A palm-sized indoor quadcopter needs a cover over its camera and video transmitter, 30,000 a year, that shrugs off knocks from furniture; a 100 g landing loads it with only its own weight, about 1 N. Take the craft's middle in the plane the cover rests on as datum, nose toward -y: it presses on two 2.4 mm collars, 0.6 mm high, at x = ±18.4 mm, where screws with 3.4 mm washer heads are driven from above, and it passes between four duct lips, 36 mm across, centred at x, y = ±23 mm and rising 1.2 mm. Inside, a 9.8 mm lens looks forward and 25 degrees up, its face centred at y = -17.3, z = 15.7 mm, the camera's mount reaches z = 18.5 mm, and an antenna 4.4 mm wide and 3.1 mm high leaves rearward at z = 2.6 mm; nothing may rise above 21 mm.

A light cover that takes knocks should flex, so I mould it in PP as a domed shell with a 0.7 mm wall. It stands 20.9 mm high, over the camera's mount.

The rim spreads into two flat ears at the collars. Their 2.32 mm holes are 0.08 mm tight, so the cover stays on before the screws go in. The rim is scalloped at 18.5 mm radius, which leaves 0.5 mm to each duct lip.

A scoop in each shoulder opens the screw seat from above. Its 2.05 mm radius leaves 0.35 mm round the washer, and its sides lean 10 degrees for the driver and the mould.

The lens gets a round 10.4 mm hole facing forward. That lies across the mould's opening direction, so it needs one slide. The tail ends in an open arch, which lets the antenna out without another hole.

The part in FreeCAD (millimetres):

```python
"""Canopy."""

import math
import FreeCAD as App
import Part
from FreeCAD import Vector

ARM = 23
ROTORS = [("front left", 1, -1, -1, 110), ("front right", -1, -1, 1, 53), ("rear right", -1, 1, -1, 28), ("rear left", 1, 1, 1, 41)]
DRAFT = 1
POST_R = 18.4  # whoop board pattern: 26 mm square, turned 45 degrees
CANOPY_WALL = 0.7
CANOPY_CAGE = [
    (-1.5, [(0, -24.6), (4.8, -24.6), (4.9, -16.8), (9.5, -9.6), (16.1, -5.3), (22.6, -4.8), (22.6, 4.8), (16.2, 5.3), (9.4, 9.8), (4.6, 17.1), (4.4, 27.7), (0, 31.7)]),
    (1.5, [(0, -24.1), (4.5, -24.0), (4.6, -16.7), (9.1, -9.4), (15.4, -5.3), (21.3, -4.7), (21.3, 4.7), (15.5, 5.3), (9.1, 9.4), (4.3, 17.0), (4.0, 26.8), (0, 30.9)]),
    (4.5, [(0, -21.1), (4.6, -20.9), (5.1, -15.6), (9.0, -9.3), (13.3, -5.4), (18.6, -3.9), (18.6, 4.0), (13.3, 5.6), (8.5, 9.1), (4.3, 15.7), (3.1, 23.9), (0, 27.1)]),
    (7.5, [(0, -18.2), (4.7, -17.8), (6.1, -13.7), (8.9, -8.8), (11.2, -4.8), (13.2, -1.8), (13.3, 2.4), (11.2, 5.0), (7.6, 8.3), (4.2, 12.8), (2.5, 16.9), (0, 18.0)]),
    (11.5, [(0, -17.4), (4.8, -16.8), (6.3, -12.9), (8.7, -8.2), (10.3, -4.4), (11.1, -1.3), (10.9, 1.8), (9.5, 4.4), (6.9, 7.0), (4.2, 9.1), (2.2, 10.4), (0, 10.8)]),
    (16.5, [(0, -16.2), (5.1, -15.4), (6.4, -12.1), (8.3, -8.0), (9.8, -5.0), (10.3, -2.3), (9.8, 0.2), (8.3, 2.4), (6.1, 3.9), (3.8, 4.7), (2.0, 5.2), (0, 5.4)]),
    (19.3, [(0, -14.2), (4.8, -13.6), (6.4, -11.0), (7.7, -8.0), (8.6, -5.4), (8.9, -3.3), (8.3, -1.3), (6.8, 0.1), (5.0, 0.9), (3.1, 1.3), (1.6, 1.5), (0, 1.6)]),
    (20.9, [(0, -10.6), (3.0, -10.2), (4.5, -9.0), (5.2, -7.4), (5.4, -5.8), (5.4, -4.6), (5.0, -3.6), (4.2, -2.9), (3.2, -2.5), (2.1, -2.3), (1.1, -2.2), (0, -2.2)]),
]
RIM_R, EAR_TIP, EAR_ROUND, NOSE_TIP, NOSE_ROUND, TAIL_Y, TAIL_LEAN = 18.5, 25.3, 4.2, -24.8, 3, 22.8, 6
SCOOP_R, SCOOP_DRAFT, SCOOP_ROUND = 2.05, 10, 0.8
LENS_HOLE, LENS_HOLE_Y, LENS_HOLE_Z = 10.4, -11.6, 15
CANOPY_HOLE = 2.32  # tight on the camera mount's collar
CORNERS = [(sx * ARM, sy * ARM) for _, sx, sy, _, _ in ROTORS]
POSTS = [(0, -POST_R), (0, POST_R), (POST_R, 0), (-POST_R, 0)]


def slope(degrees):
    return math.tan(math.radians(degrees))


def smoothed(points, closed):
    """One round of corner cutting toward the cubic B-spline of these points."""
    out, count = [], len(points)
    for k, point in enumerate(points):
        before, after = points[k - 1], points[(k + 1) % count]
        out.append((before + point * 6 + after) * (1 / 8) if closed or 0 < k < count - 1 else point)
        if closed or k < count - 1:
            out.append((point + after) * 0.5)
    return out


def canopy_body(wall):
    """The skin lofted through the rounded cage, or the room that lies a wall inside it."""
    rings = [[Vector(x, y, z) for x, y in half + [(-x, y) for x, y in half[-2:0:-1]]] for z, half in CANOPY_CAGE]
    crown = sum(rings[-1], Vector()) * (1 / len(rings[-1]))
    rings.append([crown] * len(rings[0]))
    for _ in range(2):
        rings = [smoothed(ring, True) for ring in zip(*(smoothed(rib, False) for rib in zip(*rings)))]
    sections = []
    for k, ring in enumerate(rings[:-1]):
        points = []
        for j, point in enumerate(ring):
            normal = (ring[(j + 1) % len(ring)] - ring[j - 1]).cross(rings[k + 1][j] - rings[max(k - 1, 0)][j])
            normal.normalize()
            points.append(point - normal * wall)
        if k in (0, len(rings) - 2):  # both ends are flat
            points = [Vector(p.x, p.y, ring[0].z - wall * (1 if k else 0.5)) for p in points]
        curve = Part.BSplineCurve()
        curve.interpolate(Points=points, PeriodicFlag=True, Parameters=[float(i) for i in range(len(points) + 1)])
        sections.append(Part.Wire([curve.toShape()]))
    return Part.makeLoft(sections, True, False, False, 8)


def tail_end():
    """All that lies behind the open arch of the tail."""
    outline = [(TAIL_Y - 3 * slope(TAIL_LEAN), -3), (TAIL_Y + 14, -3), (TAIL_Y + 13, 7), (TAIL_Y + 7 * slope(TAIL_LEAN), 7)]
    points = [Vector(-7, y, z) for y, z in outline]
    return Part.Face(Part.makePolygon(points + points[:1])).extrude(Vector(14, 0, 0))


def slot(radius, z):
    """Slot outline that runs outward from the post on +x."""
    near, far = POST_R, POST_R + 8
    return Part.Wire([
        Part.LineSegment(Vector(far, -radius, z), Vector(far, radius, z)).toShape() if False else
        Part.LineSegment(Vector(near, -radius, z), Vector(far, -radius, z)).toShape(),
        Part.Arc(Vector(far, -radius, z), Vector(far + radius, 0, z), Vector(far, radius, z)).toShape(),
        Part.LineSegment(Vector(far, radius, z), Vector(near, radius, z)).toShape(),
        Part.Arc(Vector(near, radius, z), Vector(near - radius, 0, z), Vector(near, -radius, z)).toShape(),
    ])


def scoops(radius):
    """A scoop in each shoulder opens the screw seat."""
    low = radius - (2 + CANOPY_WALL) * slope(SCOOP_DRAFT)
    scoop = Part.makeLoft([slot(low, -2), slot(low + 14 * slope(SCOOP_DRAFT), 12)], True, True)
    return Part.makeCompound([scoop, scoop.rotated(Vector(), Vector(0, 0, 1), 180)])


def canopy_rim():
    """Rim with the two ears, scalloped round the ducts"""
    rim = Part.makeBox(2 * EAR_TIP, TAIL_Y + 1 - NOSE_TIP, CANOPY_WALL, Vector(-EAR_TIP, NOSE_TIP, 0))
    for x, y in CORNERS:
        duct = Part.makeCylinder(RIM_R, CANOPY_WALL + 2, Vector(x, y, -1))
        # The seam faces away from the rim
        duct.rotate(Vector(x, y, 0), Vector(0, 0, 1), math.degrees(math.atan2(y, x)))
        rim = rim.cut(duct)
    ears = [e for e in rim.Edges if e.BoundBox.ZLength > CANOPY_WALL / 2 and abs(e.CenterOfMass.x) > EAR_TIP - 0.1]
    rim = rim.makeFillet(EAR_ROUND, ears)
    nose = [e for e in rim.Edges if e.BoundBox.ZLength > CANOPY_WALL / 2 and e.CenterOfMass.y < NOSE_TIP + 0.1]
    return rim.makeFillet(NOSE_ROUND, nose)


def canopy_outside():
    skin = canopy_body(0).cut(scoops(SCOOP_R))
    edges = [e for e in skin.Edges if abs(e.CenterOfMass.x) > POST_R / 2 and e.CenterOfMass.z > 0]
    skin = skin.makeFillet(SCOOP_ROUND, edges)
    skin = skin.cut(Part.makeBox(80, 80, 5, Vector(-40, -40, -5)))
    return skin.fuse(canopy_rim()).removeSplitter()


def canopy_room():
    return canopy_body(CANOPY_WALL).cut(scoops(SCOOP_R + CANOPY_WALL))


def lens_opening(length):
    radius = LENS_HOLE / 2
    return Part.makeCone(radius, radius + length * slope(DRAFT), length, Vector(0, LENS_HOLE_Y, LENS_HOLE_Z), Vector(0, -1, 0))


canopy = canopy_outside()
canopy = canopy.cut(canopy_room())
canopy = canopy.cut(tail_end())
canopy = canopy.cut(lens_opening(10))
for x, y in POSTS[2:]:
    canopy = canopy.cut(Part.makeCylinder(CANOPY_HOLE / 2, CANOPY_WALL, Vector(x, y, 0)))

result = canopy
Part.show(result)
```
